- Job: close one side of a drone's electronics bay against splashes and dust, and let cables through.
- Datum: middle of the wall's outer face, on top of the lower plate; x outward, y along the wall, z up.
- Lower plate at z = 0, upper plate at z = 42. On the front and rear sides the upper plate's opening begins 5 mm inside the outer face.
- At each end stands a metal block whose flat face runs at 45° in plan. The faces meet the line x = 0 at y = ±65.9 and spread apart inward. Both blocks are arm sockets; the one at y = -65.9 has a clamping slit 1.5 mm high at z = 21, which runs from its bore to its edge and is open to the outside.
- Two membrane grommets, at y = ±14 and z = 18, each for a 20 mm hole in a 2.5 mm panel.
- A radio stands 8.5 mm inside the outer face.
- No load beyond the tug of cables. Outdoors, -10 to 40 °C.
- 480 a year; the same wall closes all four sides of the bay.

The wall has to seal on four edges while carrying almost nothing, so I design it round its joints. I print it in PA12 powder: 480 a year doesn't call for a mould, and the mitred ends and inward flanges cost nothing extra.

The web is 2.5 mm, as the grommets' grooves need. That is a narrow edge to seal, so flanges 2 mm thick run inward along top and bottom and widen the contact to 7.5 mm, or to 5 mm under the upper plate at front and rear, where its opening begins. They end 1 mm short of the radio. The ends are cut at 45° to lie along the blocks, and carry the full 7.5 mm only at the flanges.

The height is 41.8 mm, 0.2 less than the room between the plates, and each end stops 0.3 mm short along the wall. The part is bedded in sealant, which fills these gaps. But printed PA12 scatters by about ±0.3 mm, so the tallest walls come out at 42.1 mm and hold the plates 0.1 mm apart. Before the part is made, its height must come down to 41.5 mm: the tallest then clears by 0.2 mm, and the sealant fills 0.8 mm at most.

The slit in one block would lead water past the wall's end. It is filled with the same sealant from the bore to the block's edge as the wall goes in; the sealant must stay elastic, so that the clamp can still close.

The model, in CadQuery:

```python
"""Bay wall."""

import math
import cadquery as cq

SOCKET_R = 118
SOCKET_H = 42
WALL_X, WALL_T, WALL_FLANGE, WALL_HOLE_D, WALL_HOLE_Y, WALL_HOLE_Z = 101, 2.5, (7.5, 2), 20, 14, 18  # the bay's four walls


def make_bay_wall():
    """Closes the bay between two arm sockets, bedded in sealant. Origin at the foot of its outer face."""
    (wide, t), high, half = WALL_FLANGE, SOCKET_H - 0.2, SOCKET_R * math.sqrt(2) - WALL_X - 0.3
    pocket = (
        cq.Workplane("XY")
        .box(wide - WALL_T, 2 * (half + wide), high - 2 * t, centered=(False, True, False))
        .translate((-wide, 0, t))
    )
    holes = (
        cq.Workplane("YZ")
        .pushPoints([(y, WALL_HOLE_Z) for y in (-WALL_HOLE_Y, WALL_HOLE_Y)])
        .circle(WALL_HOLE_D / 2)
        .extrude(-WALL_T)
    )
    return (
        cq.Workplane("XY")
        .polyline([(0, -half), (0, half), (-wide, half + wide), (-wide, -half - wide)])
        .close()
        .extrude(high)
        .cut(pocket)
        .cut(holes)
    )


result = make_bay_wall()
```
